When a robot parks its welding gun, the middle of the gun stands on this leg. It fixes to two M6 threads, 35 mm apart along the gun, in the flat underside of the gun's base; take the rear one as datum. The base runs on 84 mm ahead of it, and a valve lies 49 mm behind. The gun parks nose up by 14.5 degrees on a level stand, where an upright 10 mm pin must locate the leg. The pin meets the stand's surface 30 mm ahead of the datum and 146 mm below the base, measured square to the gun. The leg bears about 660 N of weight, and the docking robot can push with 300 N along the gun. It gets knocks and spatter. 200 a year.

The leg has to reach down 146 mm and come back under its own screws. A flat bar with two bends does that without welding, and S355 takes knocks by bending, not cracking.

The bar is 40 x 8 mm. The first bend, 90 degrees, turns it down from the base. The second, 104.5 degrees, turns it back, and the extra 14.5 degrees lays the foot flat on the stand. Both have a 10 mm inside radius. The front of the leg stays 16 mm inside the end of the base.

The worst moment is near the top of the upright, with all the docking push on this leg: about 39 N m on a section modulus of 427 mm³, or 91 MPa.

Two 6.6 mm holes take the screws. The foot's 10.5 mm hole stands plumb when parked, so the gun drops straight over its pin with 0.25 mm to spare all round.

The model, in build123d:

```python
"""Rear leg, drawn upside down: z = 0 lies against the gun's base, and z points down from it. x runs forward from the bar's rear end, 12 mm behind the datum screw."""

import math
from build123d import *

DRILL_POINT = 140
BAR_T, BAR_BEND, BAR_HOLE_D = 8, 10, 6.6
FOOT_HOLE_D, FOOT_HOLE_AT = 10.5, 16  # the foot's plumb hole drops over a 10 mm pin of the parking stand
LEG_W, LEG_START, LEG_SCREWS = 40, 527, (539, 574)  # on the middle plane, under the weight of the gun
LEG_LEGS, LEG_BENDS = (62, 114.5, 32), (90, 104.5)
GUN_PITCH = 14.5


def point_length(d, angle=DRILL_POINT):
    return d / 2 / math.tan(math.radians(angle / 2))


def turned(profile, mode=Mode.ADD):
    """Revolves (radius, z) corners about z."""
    with BuildSketch(Plane.XZ) as half:
        Polygon(*profile, align=None)
    revolve(half.sketch, Axis.Z, mode=mode)


def hole(places, *steps, lead=0, point=180):
    """A stepped hole of (diameter, depth) below each place."""
    r = steps[0][0] / 2
    profile, top = [(0, 0), (r + lead, 0)], -lead
    for d, depth in steps:
        profile += [(d / 2, top), (d / 2, -depth)]
        top = -depth
    profile.append((0, top - round(point_length(steps[-1][0], point), 9)))
    with BuildPart(mode=Mode.PRIVATE) as cutter:
        turned(list(dict.fromkeys(profile)))
    add([place * cutter.part for place in places], mode=Mode.SUBTRACT)


def bar_path(legs, bends):
    with BuildLine(mode=Mode.PRIVATE) as path:
        run = Line((0, BAR_T / 2), (legs[0], BAR_T / 2))
        for leg, bend in zip(legs[1:], bends):
            arc = JernArc(run @ 1, run % 1, BAR_BEND + BAR_T / 2, bend)
            run = Line(arc @ 1, arc @ 1 + (arc % 1) * leg)
    return path.line, run


def foot_hole(legs, bends, level):
    """Over the last leg, square to the floor of the parked gun."""
    foot = bar_path(legs, bends)[1]
    return Plane.XZ.location * Pos(foot @ (1 - FOOT_HOLE_AT / legs[-1])) * Rot(0, 0, level) * Rot(90, 0, 0) * Pos(0, 0, BAR_T)


LEG_HOLES = [y - LEG_START for y in LEG_SCREWS]
LEG_LEVEL = 180 + GUN_PITCH
width = LEG_W
legs = LEG_LEGS
bends = LEG_BENDS
holes = LEG_HOLES
level = LEG_LEVEL

with BuildPart() as bar:
    with BuildSketch(Plane.XZ):
        trace(bar_path(legs, bends)[0].edges(), line_width=BAR_T)
    extrude(amount=width / 2, both=True)
    hole([Pos(x, 0, BAR_T) for x in holes], (BAR_HOLE_D, BAR_T))
    hole([foot_hole(legs, bends, level)], (FOOT_HOLE_D, 2 * BAR_T))

result = bar.part
```
